- Hold and protect the window in front of a sewer camera's lens. It is the first thing to hit an obstacle, with up to 1.9 kN.
- Datum: the seat on the aluminium camera body, distances outward. The seat is 24.1 mm across. The hole below it has a 0.4 mm chamfer at its mouth, so the seat begins at 19.1 mm; it is 18.3 mm for 2 mm, then threaded M18 x 1 down to -10 mm.
- An O-ring of 1.2 mm cord must seal in the plain part of that hole.
- Window: sapphire, 14 mm across and 2 mm thick, bonded in. The lens barrel, 11.7 mm across, ends at 0.8 mm and must not touch it.
- Must come out for a new window, without gripping its rim.
- 100 a year.

Scraping along concrete would soon wear aluminium, so the bezel is 303 stainless, turned from bar.

Its 24 mm flange sits on the body and takes the blow: about 143 mm2 of seat carry 1.9 kN at 13 MPa, and the thread carries none of it. Below the flange, a neck of 16.4 mm leaves the O-ring 0.95 mm in the 18.3 mm hole, a squeeze of 21 per cent. The M18 x 1 thread follows, down to -8 mm.

The 12 mm bore clears the lens barrel. A ledge at 1 mm carries the window, 0.2 mm in front of the lens. The window ends at 3 mm and the rim stands to 4.5 mm, so a flat obstacle meets steel first.

Two 1.6 mm holes for a pin spanner sit in a shallow recess inside the rim, outside the window's bore.

CAD program (build123d, mm):

```python
"""Lens bezel."""

import math
from build123d import *

BEZEL_D = 24
BEZEL_H = 4.5
BEZEL_THREAD = 18
BEZEL_TAIL = 8
WINDOW_D = 14
LENS_D = 12
BEZEL_NOTCHES = (1.6, 1.5, 8.95, -20)  # for a pin spanner, clear of the window's seat: diameter, depth, radius, angle
DOWN = (Align.CENTER, Align.CENTER, Align.MAX)


def polygon(plane, *corners):
    """A closed outline. A third number at a corner chamfers it, or rounds it if negative."""
    points, turns = [Vector(c[0], c[1]) for c in corners], []
    for i, (corner, p) in enumerate(zip(corners, points)):
        size = corner[2] if len(corner) > 2 else 0
        a, b = (points[i - 1] - p).normalized(), (points[(i + 1) % len(points)] - p).normalized()
        half = math.radians(a.get_angle(b)) / 2
        leg = size if size >= 0 else -size / math.tan(half)
        turns.append((p + a * leg, p + (a + b).normalized() * -size * (1 / math.sin(half) - 1) if size < 0 else None, p + b * leg))
    with BuildSketch(plane) as sketch:
        with BuildLine():
            for i, (start, middle, end) in enumerate(turns):
                if (start - turns[i - 1][2]).length > 1e-6:
                    Line(turns[i - 1][2], start)
                if middle is not None:
                    ThreePointArc(start, middle, end)
                elif (end - start).length > 1e-6:
                    Line(start, end)
        make_face()
    return sketch.sketch


def section(*corners):
    """Half the section of a turned piece, as (radius, z) corners."""
    return polygon(Plane.XZ, *corners)


def hole(d, depth):
    Cylinder(d / 2, depth, align=DOWN, mode=Mode.SUBTRACT)


with BuildPart() as bezel:
    revolve(section((LENS_D / 2, -BEZEL_TAIL), (BEZEL_THREAD / 2, -BEZEL_TAIL, 0.7), (BEZEL_THREAD / 2, -2), (8.2, -2), (8.2, 0), (BEZEL_D / 2, 0, 0.3), (BEZEL_D / 2, BEZEL_H, -1.2),
                    (9.8, BEZEL_H, 0.3), (9.8, BEZEL_H - 1), (WINDOW_D / 2 + 0.05, BEZEL_H - 1, 0.3), (WINDOW_D / 2 + 0.05, 1), (LENS_D / 2, 1)), Axis.Z)
    with Locations((0, 0, BEZEL_H - 1)), PolarLocations(BEZEL_NOTCHES[2], 2, BEZEL_NOTCHES[3]):
        hole(*BEZEL_NOTCHES[:2])

result = bezel.part
```
